Under each motor of a multirotor, a speed controller has to be held against the underside of a flat plate, in vibration and without screws of its own. This part joins the two. The datum is the motor's axis at the plate's underside, with X outward along the arm.

- Controller: 26 x 22 x 6 mm, 12 g, flat on top, centred at X = 5 mm with its length along X.
- Four screw heads, 5.7 mm across and 1.65 mm high, stand out of the plate on a 25 mm circle, at 45 degrees to X. They must not touch the controller.
- The plate has a 10 mm hole on the axis, with the motor's shaft end just inside it.
- Landings reach 3 g.
- Yearly need: 240.

Vibration and a 12 g box call for a soft adhesive layer, so this is a pad of adhesive foam cut from sheet.

Its thickness is 2 mm, which keeps the controller 0.35 mm off the 1.65 mm screw heads. It covers the controller's 22 mm width and 24 mm of its length, 1 mm short at each end.

Slots 7 mm wide, open at the sides, clear each screw head by 0.65 mm. Where the pad ends near the inner pair, they just take off its corners. A 9 mm hole keeps foam away from the turning shaft.

About 380 mm² of adhesive remains. At 3 g the controller pulls with 0.35 N, or 1 kPa, so the cut-outs cost nothing that matters.

CAD program (CadQuery, mm):

```python
"""Controller pad. Adhesive foam, cut away for the motor's screws and shaft.
Z = 0 is its face on the controller; the plate's underside is at Z = 2 mm."""

from math import cos, radians, sin
import cadquery as cq

PLATE_BORE = 10
ESC_L = 26
ESC_W = 22
ESC_X = 5
PAD_T = 2
BOLT_CIRCLE = 25


def on_arm(angle, along, across=0):
    """The plan position of a point given along and across an arm."""
    a = radians(angle)
    return along * cos(a) - across * sin(a), along * sin(a) + across * cos(a)


def four(x, y):
    return [(x, y), (-x, y), (-x, -y), (x, -y)]


MOTOR_HOLES = [on_arm(a, BOLT_CIRCLE / 2) for a in range(45, 360, 90)]

pad = (
    cq.Workplane("XY")
    .moveTo(ESC_X, 0)
    .rect(ESC_L - 2, ESC_W)
    .moveTo(0, 0)
    .circle(PLATE_BORE / 2 - 0.5)
    .extrude(PAD_T)
    .pushPoints(four(MOTOR_HOLES[0][0], MOTOR_HOLES[0][1] + 2))
    .slot2D(11, 7, 90)
    .cutBlind(PAD_T)
)

result = pad
```
